A robot's base is bolted to a steel stand, and must return to the same place when it is exchanged. Design the piece that locates it at two of its foot bolts. Datum is the joint face. Below it, the stand has a 25 mm H7 bore, 9 mm deep, round each M16 thread. Above it, the base has a 25 mm H7 bore at one bolt and a slot 25.02 mm wide at the other, both 10 mm deep. The two places are 433 mm apart, and the slot runs along the line between them. The M16 bolts pass through the middle. If the bolts ever slip, the pair must bear the robot's peak turning torque of 1,400 N m. The robot is lowered on by hoist. We need 3,000 a year.

The bolt has to pass through and the bores are round, so this is a plain ring, turned from C45 bar.

The outside is 24.96 mm, which leaves 0.04 mm of play in a 25 mm bore: close enough to locate, loose enough to drop in by hand. The slot takes up any error in the 433 mm.

The two pockets are 19 mm deep together. At 18 mm the sleeve can't hold the joint open. The 18 mm bore leaves 1 mm round the bolt, so the bolt never does the locating.

If the joint slips, each sleeve bears 1,400/0.433 = 3.2 kN. Its section is π/4 × (24.96² − 18²) = 235 mm², so the shear is 14 MPa, and the steel needs no hardening. Chamfers of 0.5 mm on all four edges lead the sleeve into its bores and the bolt into the sleeve.

The part in OpenSCAD (millimetres):

```openscad
// Guide sleeve. z = 0 is its lower end, 9 mm below the joint face.

$fn = 96;

LEAD_IN = 0.5;
SLIP = 0.04;  // play of the sleeve in a 25 mm bore, on the diameter

outside = 25 - SLIP;
inside = 18;
length = 18;

// A turned sleeve, each edge with its lead-in.
module turned(outside, inside, length, lead = LEAD_IN) {
    rotate_extrude()
        polygon([
            [outside / 2 - lead, 0],
            [outside / 2, lead],
            [outside / 2, length - lead],
            [outside / 2 - lead, length],
            [inside / 2 + lead, length],
            [inside / 2, length - lead],
            [inside / 2, lead],
            [inside / 2 + lead, 0]
        ]);
}

turned(outside, inside, length);
```
